- Side member of a mobile robot's upper frame; it ties the mast's cross members to the supports below. 40 a year.
- Datum: middle of its length, x along it.
- Below: columns 20 mm square at x = ±190 and rods at x = ±40, each with an M5 thread in its top. Between each rod and the rail lies a cap, 20 mm across and 4 mm thick, with a 5.5 mm hole.
- Inner side: four cross members, 20 mm wide, butt against it at x = ±53 and ±240, with M5 threads in their ends.
- Above: a flat deck lies on it, 20 mm over the columns. Nothing may stand proud.
- Outer side: cable trunking is glued along it, so this side must be flush too.
- Fixings are M5 × 25 cap screws, heads 8.5 mm across and 5 mm high.
- Load: a push on the mast lifts with 248 N at x = 53 and presses with 248 N at x = −53. From the side, the same push lifts with 92 N at both places. Suspension springs lift with 51 N at each rod.
- Dry, indoors.

Eight screws meet this bar from two directions, and none may show a head. I saw it from 20 × 20 T-slot profile in 6063-T6, 500 mm long, so that it ends flush with the outer cross members.

Four 5.5 mm holes go down at ±40 and ±190, and four go across at ±53 and ±240. Each has a 9 mm counterbore, 6.2 mm deep. That sinks the 5 mm head by 1.2 mm. It also goes 0.1 mm past the slot's floor, so the head seats on the solid core and not on the thin lips. The remaining 13.8 mm leaves 11.2 mm of each screw beyond the rail. At the rods the caps take 4 mm of that, and 7.2 mm is left for the thread.

The closest pair, at 40 and 53, keeps 4 mm between counterbores.

If the columns alone held the rail, the mast's couple would bend it with 248 × 106 / 380 × 137 = 9.5 N m, and the springs would add 51 × 137 = 7.0 N m. The push from the side is worse: with the springs it gives 92 × 137 + 51 × 150 = 20.3 N m, about 33 MPa at the drilled section over a rod. 6063-T6 yields at 170 MPa.

The model, in CadQuery:

```python
"""Long rail."""

import cadquery as cq

CLEAR = {3: 3.4, 4: 4.5, 5: 5.5, 6: 6.6, 8: 9}  # clearance holes
RAIL = 20
RAIL_SLOT = (6.2, 1.6, 11.2, 6.1, 4.2)  # opening, lip, chamber, depth, core hole
LEG_X = 190
END_RAIL_X = 240
LONG_L = 2 * END_RAIL_X + RAIL
HEAD_BORE, HEAD_DEPTH = 9, 6.2  # counterbores for M5 heads
MAST = 30
BRACKET_FOOT_HOLE = 38
FOOT_R = MAST / 2 + BRACKET_FOOT_HOLE  # the mast's cross members, from the middle
ROD_X = 40
CROSS_X = (-END_RAIL_X, -FOOT_R, FOOT_R, END_RAIL_X)
DOWN_X = (-LEG_X, -ROD_X, ROD_X, LEG_X)


def slot_profile(size, slot, length):
    """A square T-slot profile with four slots and a core hole."""
    opening, lip, chamber, depth, core = slot
    face, floor = size / 2, size / 2 - depth
    web = 0.055 * size
    right = [(opening / 2, face), (opening / 2, face - lip), (chamber / 2, face - lip), (chamber / 2, chamber / 2 + web), (floor - web, floor)]
    profile = (
        cq.Workplane("XY")
        .box(length, size, size)
        .edges("|X")
        .fillet(0.075 * size)
        .faces(">X")
        .workplane(origin=(0, 0, 0))
        .hole(core)
    )
    groove = (
        cq.Workplane("YZ")
        .polyline(right[::-1] + [(-x, y) for x, y in right])
        .close()
        .extrude(length / 2, both=True)
    )
    for angle in (0, 90, 180, 270):
        profile = profile.cut(groove.rotate((0, 0, 0), (1, 0, 0), angle))
    return profile


rail = slot_profile(RAIL, RAIL_SLOT, LONG_L)
rail = (
    rail.copyWorkplane(cq.Workplane("XY", origin=(0, 0, RAIL / 2)))
    .pushPoints([(x, 0) for x in DOWN_X])
    .cboreHole(CLEAR[5], HEAD_BORE, HEAD_DEPTH)
)
# local y of the ZX plane runs along the rail
rail = (
    rail.copyWorkplane(cq.Workplane("ZX", origin=(0, RAIL / 2, 0)))
    .pushPoints([(0, x) for x in CROSS_X])
    .cboreHole(CLEAR[5], HEAD_BORE, HEAD_DEPTH)
)

result = rail
```
